- Stiffens the thin floor of a plastic fairing where a hanging equipment frame is bolted to it.
- It lies across the inside of the fairing. The floor is 1.2 mm ABS and 145 mm wide between the flanks. The flanks lean outward 6° and meet the floor in an 18.8 mm inside radius.
- Two M3 × 40 screws come down through it, 18 mm either side of the middle, each with a 9 mm washer 0.8 mm thick on top. Below the floor they pass 11.5 mm of frame and a 4 mm lock nut.
- Worst load: 60 N downward, shared by the two screws, when the frame's support ropes are slack.
- Weight matters: this flies. Dry, outdoor temperatures.
- 120 pieces a year.

The bare floor can't take this load. With 30 N at each screw, the bending moment is 30 × (72.5 − 18) = 1,640 N mm; even 100 mm of 1.2 mm floor would reach 68 MPa, more than ABS stands.

The rib is a web 4 mm thick and 20 mm high on a sole 18 mm wide and 1.5 mm thick. Together they see about 5 MPa. The sole runs round both corners and 42 mm up the flanks, so the load leaves through the flanks, and the bond there works mostly in shear.

Each screw has a 10 mm boss as high as the web, which gives the washer a seat and keeps the clamping force off the web. At 20 mm high, the M3 × 40 screw still passes right through its nut.

Powder-printed PA12 makes the fitted curve and the bosses in one piece without a mould.

The part in CadQuery (millimetres):

```python
"""Floor rib. Bonded into the cover. It takes two of the frame's bolts, and hands their load on to both flanks: 0.6 mm and 5 MPa under the loaded frame."""

import math
import cadquery as cq

DROP = 235
TOP_Z = 130
BAR_BOLT_Y = 18
M3_CLEAR = 3.4
COVER_W = 184
COVER_DRAFT = 6
COVER_WALL = 1.2
COVER_EDGE = 20
COVER_FOOT = -70
RIB_H, RIB_WEB, RIB_SOLE, RIB_SOLE_T, RIB_RISE, RIB_BOSS = 20, 4, 18, 1.5, 42, 10  # across the cover's floor, at two of the frame's bolts


def sin(degrees):
    return math.sin(math.radians(degrees))


def cos(degrees):
    return math.cos(math.radians(degrees))


def tub(inset, rise, width):
    """The inside of the cover, about the middle of its floor and inset from its skin, up to a height, as a slice of a width."""
    half = lambda up: COVER_W / 2 - COVER_WALL - inset - (DROP - TOP_Z - COVER_WALL - COVER_FOOT - up) * sin(COVER_DRAFT) / cos(COVER_DRAFT)
    return (
        cq.Workplane("YZ")
        .polyline([(-half(inset), inset), (half(inset), inset), (half(rise), rise), (-half(rise), rise)])
        .close()
        .extrude(width / 2, both=True)
        .edges("|X")
        .edges("<Z")
        .fillet(COVER_EDGE - COVER_WALL - inset)
    )


bolts = cq.Workplane("XY").pushPoints([(0, -BAR_BOLT_Y), (0, BAR_BOLT_Y)])

rib = (
    tub(0, RIB_RISE, RIB_SOLE)
    .cut(tub(RIB_SOLE_T, RIB_RISE, 2 * RIB_SOLE))
    .union(tub(0, RIB_H, RIB_WEB))
    .union(bolts.circle(RIB_BOSS / 2).extrude(RIB_H))
    .cut(bolts.circle(M3_CLEAR / 2).extrude(RIB_H))
)

result = rib
```
